Two fixed walls divide the chamber of a vane motor, which is 28 mm across and 18 long with 1.5 mm end corners, round a turning 10 mm hub; this part is one wall. Both chamber ends have 2 mm holes, 2.4 deep, 11 mm out along the wall's centre line and 2.5 either side of it, and a rubber frame seal 1.35 mm thick, with an opening of 5.8 x 14.8 mm, must be carried all round. The vanes, 3.6 mm thick over their rubber, come within 40 degrees of that centre line, where this part must stop them on their 2 mm steel cores, bare out to radius 10.6 and 5.7 mm either side of mid-length; air pushes on the wall with 113 N, or 170 N at proof, and 8,000 are needed a year.

The wall must fit between two swinging vanes, hold a seal on four sides and stay put. That shape has a groove all round, four pegs and two pads, so it is metal injection moulded in stainless 316, parted across the middle with 0.5 degrees of draft.

The waist is 5.2 mm, which clears the vanes' rubber. Outside it widens to 8 mm to carry the pegs. Each end has two pegs of 1.95 mm, with 0.05 of play. At proof, 170 N on four of them is 14 MPa in shear.

The groove is 1.8 mm wide, and its floor lies 1.5 mm from every chamber wall. The body stays 0.2 mm off the housing and 0.3 off the hub, so metal never rubs on the hub.

The pads meet the steel cores between radius 8 and 10 over 8 mm of length, inside the bare area.

CAD program (FreeCAD, mm):

```python
"""Stopper. A waisted wedge with a seal groove all round; a pad on each flank meets a bare paddle at the end of the free stroke."""

import FreeCAD as App
import Part
from FreeCAD import Vector
from math import degrees, radians, sin, tan

FREE_STROKE = 100  # degrees that a paddle, a vane's steel core, swings from one wall's pad to the other's
LEAD_IN = 0.3
DRAFT = 1
LONG_DRAFT = 0.5
BORE_D = 28
CHAMBER_L = 18
CHAMBER_R = 1.5
HUB_D = 10
PADDLE_T = 2
VANE_T = 3.6
STOPPER_GAP, STOPPER_WAIST, STOPPER_W = 0.2, 5.2, 8
RUBBER_GAP = 0.3  # the stopper's nose keeps clear of the vane seal, even where that bulges
STOPPER_FLARE = (8.4, 9.8)
PAD_FROM, PAD_TO, PAD_H, PAD_DEPTH = 8, 10, 8, 3  # each pad meets a bare paddle between these radii
PEG_PLAY, PEG_L, PEG_X, PEG_PITCH = 0.05, 2.4, 11, 5
PEG_HOLE_D = 2
GROOVE_W, GROOVE_FLOOR = 1.8, 1.5  # the floor lies this far from each wall
Z = Vector(0, 0, 1)


def lean(height, angle=DRAFT):
    """What a drafted wall of this height loses."""
    return height * tan(radians(angle))


def drafted(points, height, angle):
    """A solid on an anticlockwise outline, its walls leaning inward; each inside corner opens into a cone."""
    inset = lean(height, angle)
    base = [Vector(x, y, 0) for x, y in points]
    count = len(base)
    inward = [Z.cross(base[(i + 1) % count] - base[i]).normalize() for i in range(count)]
    faces, rim, arcs, arrive, leave = [], [], {}, [], []
    for i, p in enumerate(base):
        before, after = inward[i - 1], inward[i]
        top = p + Z * height
        if before.cross(after).z < -1e-9:
            start, stop = top + before * inset, top + after * inset
            middle = top + (before + after).normalize() * inset
            arcs[i] = Part.Arc(start, middle, stop).toShape()
            turn = degrees(before.getAngle(after))
            faces.append(Part.LineSegment(p, start).toShape().revolve(p, Vector(0, 0, -1), turn))
        else:
            start = stop = top + (before + after) * (inset / (1 + before.dot(after)))
        arrive.append(start)
        leave.append(stop)
    for i in range(count):
        j = (i + 1) % count
        if i in arcs:
            rim.append(arcs[i])
        rim.append(Part.LineSegment(leave[i], arrive[j]).toShape())
        faces.append(Part.Face(Part.makePolygon([base[i], base[j], arrive[j], leave[i], base[i]])))
    faces.append(Part.Face(Part.makePolygon(base + base[:1])))
    faces.append(Part.Face(Part.Wire(rim)))
    shell = Part.makeShell(faces)
    shell.sewShape()
    return Part.makeSolid(shell)


PEG_HOLES = [(s * PEG_X, t * s * PEG_PITCH / 2) for s in (1, -1) for t in (-1, 1)]

half = 90 - FREE_STROKE / 2
apex = (VANE_T / 2 + RUBBER_GAP) / sin(radians(half))
inner, outer, end = HUB_D / 2 + RUBBER_GAP, BORE_D / 2 - STOPPER_GAP, CHAMBER_L / 2 - STOPPER_GAP
nose, back = HUB_D / 2 - GROOVE_FLOOR / 4, BORE_D / 2 + GROOVE_FLOOR / 2
flank = [
    (HUB_D / 2 + GROOVE_FLOOR, GROOVE_W / 2),
    (nose, GROOVE_W / 2),
    (nose, (nose - apex) * tan(radians(half))),
    (apex + STOPPER_WAIST / 2 / tan(radians(half)), STOPPER_WAIST / 2),
    (STOPPER_FLARE[0], STOPPER_WAIST / 2),
    (STOPPER_FLARE[1], STOPPER_W / 2),
    (back, STOPPER_W / 2),
    (back, GROOVE_W / 2),
    (BORE_D / 2 - GROOVE_FLOOR, GROOVE_W / 2),
]
slope = lean(end, LONG_DRAFT)

stopper = drafted([(x, -y) for x, y in flank] + flank[::-1], end, LONG_DRAFT)

chamber = Part.makeCone(outer, outer - slope, end)
chamber = chamber.makeFillet(CHAMBER_R, [e for e in chamber.Edges if e.BoundBox.ZMin > end / 2])
chamber = chamber.cut(Part.makeCone(inner, inner + slope, end))
stopper = stopper.common(chamber)

for s in (1, -1):
    y = -s * (PADDLE_T + PAD_DEPTH) / 2
    low, high = y - PAD_DEPTH / 2, y + PAD_DEPTH / 2
    pad = drafted([(PAD_FROM, low), (PAD_TO, low), (PAD_TO, high), (PAD_FROM, high)], PAD_H / 2, LONG_DRAFT)
    stopper = stopper.fuse(pad.rotated(Vector(0, 0, 0), Z, s * half))

groove_w = GROOVE_W + 2 * lean(CHAMBER_L / 2 + GROOVE_FLOOR, LONG_DRAFT)
stopper = stopper.cut(Part.makeBox(BORE_D, groove_w, GROOVE_FLOOR, Vector(-BORE_D / 2, -groove_w / 2, CHAMBER_L / 2 - GROOVE_FLOOR)))

for x, y in PEG_HOLES[:2]:
    peg = Part.makeCylinder((PEG_HOLE_D - PEG_PLAY) / 2, PEG_L, Vector(x, y, end))
    peg = peg.makeChamfer(LEAD_IN, [e for e in peg.Edges if e.BoundBox.ZMin > end + PEG_L / 2])
    stopper = stopper.fuse(peg)

stopper = stopper.removeSplitter()
stopper = stopper.fuse(stopper.mirror(Vector(0, 0, 0), Z)).removeSplitter()

result = stopper
Part.show(result)
```
